This cover shuts the underside of a micro servo and houses its motor and board. X runs from the motor end wall, Y from mid-thickness, Z down from the seam, where the case is 13.5 x 6.2 mm.

- Motor: 4.08 dia., axis (2.56, -0.48), ends at Z 7.5. Two 0.3 wires leave its end on the +X side and climb to the board.
- Board: 7.5 x 4.9 x 0.6, centred on (8.7, 0), underside Z 1.4; it must stay put during assembly.
- Middle case: a tongue 2.0 wide and 0.38 thick lies inside X 13.5 down to Z 3.1. Its barb, 1.4 wide and 0.32 proud, catches at Z 2.1, sloping up 10 degrees outward. Four 0.6 feet at X 5.4 and 12.15, Y ±2.22, guide the cover.
- Lead: three 0.6 cores leave under the tongue's tip, which presses them down.
- Screw: 0.8, from below at (0.8, 2.25), head 1.7, with driver access.
- Airframe opening to pass: 14 x 6.4; total depth up to 9 mm.
- Open air, no rain; 300,000 yearly.

The motor reaches far deeper than the board, so only the motor gets the full depth. The base lies 4.1 mm below the seam, and a 5.2 mm round housing goes on to 8.1, with a lobe for the two wires.

I mould it in nylon, parted on the seam. Walls are 0.55 mm, down to about 0.44 beside the motor, where the case's outline trims the housing, and 0.3 at the flared rim there.

The screw's head comes within 2.40 mm of the motor's axis, inside the housing's 2.60 radius. A window 1.55 wide opens the housing there for the driver.

At the cable end a pad stands out 0.35 mm and bridges the tongue's channel with a wall 0.33 mm thick, 0.31 at the barb's window. Body and pad together are 13.85 long while the nylon is dry. In ordinary air nylon takes up water and grows by about 0.7%, to 13.95, and even 1% takes the cover only to 13.99, just inside the opening. A pad of 0.45 mm would pass only when dry: its 13.95 grows to 14.05, which is 0.05 too long. The 0.35 still covers the barb, which is 0.32 proud. The barb's window has the same 10-degree slope as the catch and 0.02 of play. Below it the floor ends in a rounded lip, against which the tongue squeezes the lead. Cavity and core meet in these openings, so the mould needs no slides.

Ribs carry the board between end stops, and four pointed crush ribs grip its edges.

The model, in CadQuery:

```python
"""Bottom cover. Here Z runs up from the end of the motor housing: the seam lies at 8.1, and a depth below the seam is 8.1 - Z."""

import math
import cadquery as cq


def step(point, distance, angle):
    """The point that lies at a distance and an angle from another."""
    return (point[0] + distance * math.cos(math.radians(angle)), point[1] + distance * math.sin(math.radians(angle)))


CASE_L, CASE_W, CORNER_R = 13.5, 6.2, 0.45
BASE_Z = 4.0
LOW_SEAM = 8.1
DRAFT = 0.5
BASE_R = 0.25
EDGE_R = 0.15
WALL = 0.55
ROOM_R = 0.4
ROOM_W = CASE_W - 2 * WALL
CORNER_X, CORNER_Y = 0.8, 2.25  # of the screw
BOTTOM_SCREW = (CORNER_X, CORNER_Y)
CRUSH, CRUSH_R = 0.045, 0.25  # bite and radius of the four crush ribs that centre and hold the board
END_PLAY, EDGE_BREAK = 0.05, 0.08
LEAD_IN, LEAD_IN_H, SMALL_LEAD_IN = 0.2, 0.3, 0.15  # wide and deep; the small one where the wall allows no more
SCREW_CLEAR = 0.86
MESHES = [  # module, teeth of pinion and wheel, their addenda in modules, width
    (0.15, 9, 20, 1.1, 1.05, 0.7),
    (0.15, 9, 31, 1.1, 1.05, 0.7),
    (0.15, 9, 31, 1.1, 1.05, 0.75),
    (0.25, 7, 17, 1.0, 1.0, 1.05),
    (0.25, 7, 17, 1.0, 1.0, 2.35),
]
CENTRE_PLAY = 0.02  # added to the centre distance of each pair of gears; these distances place the motor's axis
CENTRES = [module * (pinion + wheel) / 2 + CENTRE_PLAY for module, pinion, wheel, *_ in MESHES]
OUTPUT = (10.3, 0)
PIN_2 = step(OUTPUT, CENTRES[4], 180)
PIN_1 = step(PIN_2, CENTRES[1], 165)
MOTOR = step(PIN_1, CENTRES[0], 215)
MOTOR_L = 12.1
MOTOR_FACE_Z = 12.7
MOTOR_END_PLAY = 0.1
MOTOR_ROOM_D = 4.1
WINDOW_ANGLE = math.degrees(math.atan2(BOTTOM_SCREW[1] - MOTOR[1], BOTTOM_SCREW[0] - MOTOR[0]))
BASE_MARK = (9.9, -1.0)
MARK_D = 1.4
MARK_H = 0.15
MARK_PIP_D = 0.65
BARB_W = 1.4
CATCH_Z = 6.0
TONGUE_W = 2.0
CATCH_HOOK = 10
PINCH_R = 0.05
HOUSING_D = 5.2
LOBE_X, LOBE_W, LOBE_R, LOBE_BLEND_R = 5.5, 3.3, 0.3, 0.5
WINDOW_W, WINDOW_IN, SHUT_OFF = 1.55, 1.95, 3
PAD_W, PAD_H, PAD_Z = 2.8, 0.35, 4.7  # the pad stands out so little that the cover passes a 14 mm opening even when swollen by damp
LATCH_PLAY, SIDE_PLAY = 0.02, 0.1  # over the barb and in front of the tongue; beside both
NOTCH_W, NOTCH_X, NOTCH_Z = TONGUE_W + SIDE_PLAY, 12.85, 5.15
LIP_X = 13.1  # the floor's lip in the notch, under the lead
BOARD_L = 7.5
BOARD_W = 4.9
BOARD_T = 0.6
BOARD_X = 8.7
BOARD_PLAY = 0.05
BOARD_Z, BOARD_GRIP_PITCH = 6.7, 3.6
RIB_XS, RIB_W, RIB_Y = (5.4, 12.15), 0.6, 2.15


def lean(height):
    """How far a drafted wall leans over a height."""
    return height * math.tan(math.radians(DRAFT))


def tapered_hole(point, d, depth):
    """The room of a drafted core pin, down from the seam: d at its tip, standing on its wide end."""
    return cq.Solid.makeCone(d / 2 + lean(depth), d / 2, depth, cq.Vector(*point, LOW_SEAM), cq.Vector(0, 0, -1))


def drafted(outline, start, end, angle=DRAFT):
    """A prism on a flat outline between two heights, which narrows from the first to the second."""
    return cq.Workplane("XY", origin=(0, 0, start)).placeSketch(outline).extrude(end - start, taper=angle)


def funnel(point, radius, wide=LEAD_IN):
    """The lead-in of a bore, standing on its mouth at the seam."""
    return cq.Solid.makeCone(radius + wide, radius, LEAD_IN_H, cq.Vector(*point, LOW_SEAM), cq.Vector(0, 0, -1))


def rib(tip, root, depth=WALL):
    spread = 2 * lean(tip - root)
    return drafted(cq.Sketch().rect(RIB_W + spread, depth + spread), root, tip)


def rounded_rect(x, length, width, radius):
    """A rectangle with rounded corners, centred at x."""
    return cq.Sketch().push([(x, 0)]).rect(length, width).reset().vertices().fillet(radius)


def case_outline():
    return rounded_rect(CASE_L / 2, CASE_L, CASE_W, CORNER_R)


def catch_z(x):
    """The height of the hooked catch, from the tongue outward."""
    return CATCH_Z + (x - CASE_L) * math.tan(math.radians(CATCH_HOOK))


def housing_window():
    """The motor housing is open toward the bottom screw, so that the driver reaches its head."""
    shut_off = BASE_Z * math.tan(math.radians(SHUT_OFF))
    top_y, low_y = WINDOW_W / 2, WINDOW_W / 2 + lean(BASE_Z)
    sides = (
        cq.Workplane("YZ", origin=(-1, 0, 0))
        .polyline([(-low_y, 0), (low_y, 0), (top_y, BASE_Z), (-top_y, BASE_Z)])
        .close()
        .extrude(2 * WALL + 2)
    )
    window = (
        cq.Workplane("XZ", origin=(0, WINDOW_W, 0))
        .polyline([(-shut_off, 0), (2 * WALL, 0), (2 * WALL, BASE_Z), (0, BASE_Z)])
        .close()
        .extrude(2 * WINDOW_W)
        .intersect(sides)
    )
    return window.rotate((0, 0, 0), (0, 0, 1), WINDOW_ANGLE).translate((*step(MOTOR, WINDOW_IN, WINDOW_ANGLE), 0))


def lead_eye():
    """The tongue's channel, and below it the notch for the lead, where the floor ends in a rounded lip."""
    floor_z, back_x, front_x, out_x = BASE_Z + WALL, CASE_L - 2 * WALL, CASE_L + LATCH_PLAY, CASE_L + 2 * PAD_H
    return (
        cq.Workplane("XZ", origin=(0, NOTCH_W / 2, 0))
        .polyline([
            (back_x, LOW_SEAM), (back_x, floor_z), (LIP_X, floor_z), (NOTCH_X, BASE_Z),
            (out_x, BASE_Z), (out_x, NOTCH_Z), (front_x, NOTCH_Z), (front_x, LOW_SEAM),
        ])
        .close()
        .extrude(NOTCH_W)
        .edges(cq.selectors.NearestToPointSelector((LIP_X, 0, floor_z)))
        .fillet(PINCH_R)
    )


def housing_outline(d=HOUSING_D, inset=0.0):
    """The motor housing, blended into the lobe for the motor's leads."""
    r, end_x, side_y = d / 2, LOBE_X - MOTOR[0] - inset, LOBE_W / 2 - inset
    blend_y = side_y + LOBE_BLEND_R
    blend_x = math.sqrt((r + LOBE_BLEND_R) ** 2 - blend_y**2)
    touch_x, touch_y = (c * r / (r + LOBE_BLEND_R) for c in (blend_x, blend_y))
    outline = (
        cq.Workplane("XY", origin=(*MOTOR, 0))
        .moveTo(touch_x, touch_y)
        .threePointArc((-r, 0), (touch_x, -touch_y))
        .tangentArcPoint((blend_x, -side_y), relative=False)
        .lineTo(end_x - LOBE_R, -side_y)
        .tangentArcPoint((end_x, LOBE_R - side_y), relative=False)
        .lineTo(end_x, side_y - LOBE_R)
        .tangentArcPoint((end_x - LOBE_R, side_y), relative=False)
        .lineTo(blend_x, side_y)
        .tangentArcPoint((touch_x, touch_y), relative=False)
        .close()
    )
    return cq.Sketch().face(outline.val())


floor_z = BASE_Z + WALL
cover = drafted(case_outline(), LOW_SEAM, BASE_Z).faces("<Z").edges().fillet(BASE_R)

# motor housing, flush with the walls where it meets them, and latch pad
housing = (
    drafted(housing_outline(), floor_z, 0)
    .faces("<Z").edges().fillet(EDGE_R)
    .intersect(drafted(case_outline(), LOW_SEAM, -1))
)
pad = rounded_rect(CASE_L, 2 * PAD_H, PAD_W, EDGE_R)
cover = cover.union(housing).union(drafted(pad, LOW_SEAM, PAD_Z))

# room for the board, solid in the screw's corner
room = rounded_rect((MOTOR[0] + CASE_L - WALL) / 2, CASE_L - WALL - MOTOR[0], ROOM_W, ROOM_R)
cover = cover.cut(drafted(room, LOW_SEAM, floor_z).faces("<Z").edges().fillet(EDGE_R))

# ribs under the board; each pair runs on into a stop for its end
first_x, last_x = (BOARD_X + end * (BOARD_L / 2 + BOARD_PLAY) for end in (-1, 1))
for xs, top in (([first_x, *RIB_XS, last_x], BOARD_Z), ([first_x - RIB_W / 2, last_x + RIB_W / 2], LOW_SEAM)):
    for x in xs:
        for side in (-1, 1):
            cover = cover.union(rib(top, floor_z).translate((x, side * (RIB_Y + WALL / 2), 0)))

# crush ribs, pointed on top, that hold the board while the cover is put on
board_top = BOARD_Z + BOARD_T
crush_rib = (
    cq.Workplane("XZ")
    .polyline([
        (0, floor_z), (CRUSH_R, floor_z), (CRUSH_R, board_top),
        (CRUSH_R - LEAD_IN, board_top + LEAD_IN_H), (0, board_top + LEAD_IN_H),
    ])
    .close()
    .revolve(360, (0, 0), (0, 1))
)
for end in (-1, 1):
    for side in (-1, 1):
        cover = cover.union(
            crush_rib.translate((BOARD_X + end * BOARD_GRIP_PITCH / 2, side * (BOARD_W / 2 + CRUSH_R - CRUSH), 0))
        )

# room for the motor and its leads
bore_d = MOTOR_ROOM_D + 2 * lean(LOW_SEAM)
motor_room = housing_outline(bore_d, WALL - lean(LOW_SEAM - floor_z))
cover = cover.cut(drafted(motor_room, LOW_SEAM, MOTOR_FACE_Z - MOTOR_L - MOTOR_END_PLAY))

# lead-ins at the rim, for the motor, and for the board and the middle case's feet
cover = cover.cut(cq.Workplane(obj=funnel(MOTOR, bore_d / 2 - END_PLAY)))
mouth = rounded_rect(
    BOARD_X, BOARD_L + 2 * (BOARD_PLAY + SMALL_LEAD_IN), ROOM_W + 2 * SMALL_LEAD_IN, ROOM_R + LEAD_IN_H
)
cover = cover.cut(drafted(mouth, LOW_SEAM, LOW_SEAM - LEAD_IN_H, math.degrees(math.atan2(LEAD_IN, LEAD_IN_H))))

# window in the housing, and the screw's hole
cover = cover.cut(housing_window())
cover = cover.cut(cq.Workplane(obj=tapered_hole(BOTTOM_SCREW, SCREW_CLEAR, LOW_SEAM - BASE_Z)))

# channel for the tongue with the notch for the lead, and the window for the barb, whose roof is hooked like the catch
cover = cover.cut(lead_eye())
out_x = CASE_L + 2 * PAD_H
barb_window = (
    cq.Workplane("XZ", origin=(0, (BARB_W + SIDE_PLAY) / 2, 0))
    .polyline([
        (CASE_L, PAD_Z), (out_x, PAD_Z), (out_x, catch_z(out_x) + LATCH_PLAY), (CASE_L, CATCH_Z + LATCH_PLAY),
    ])
    .close()
    .extrude(BARB_W + SIDE_PLAY)
)
cover = cover.cut(barb_window)

# ring mark in the base
mark_at, up = cq.Vector(*BASE_MARK, BASE_Z), cq.Vector(0, 0, 1)
ring = cq.Solid.makeCone(MARK_D / 2, MARK_D / 2 - EDGE_BREAK, MARK_H, mark_at, up)
pip = cq.Solid.makeCone(MARK_PIP_D / 2 - EDGE_BREAK, MARK_PIP_D / 2, MARK_H, mark_at, up)
cover = cover.cut(cq.Workplane(obj=ring)).union(cq.Workplane(obj=pip))

result = cover
```
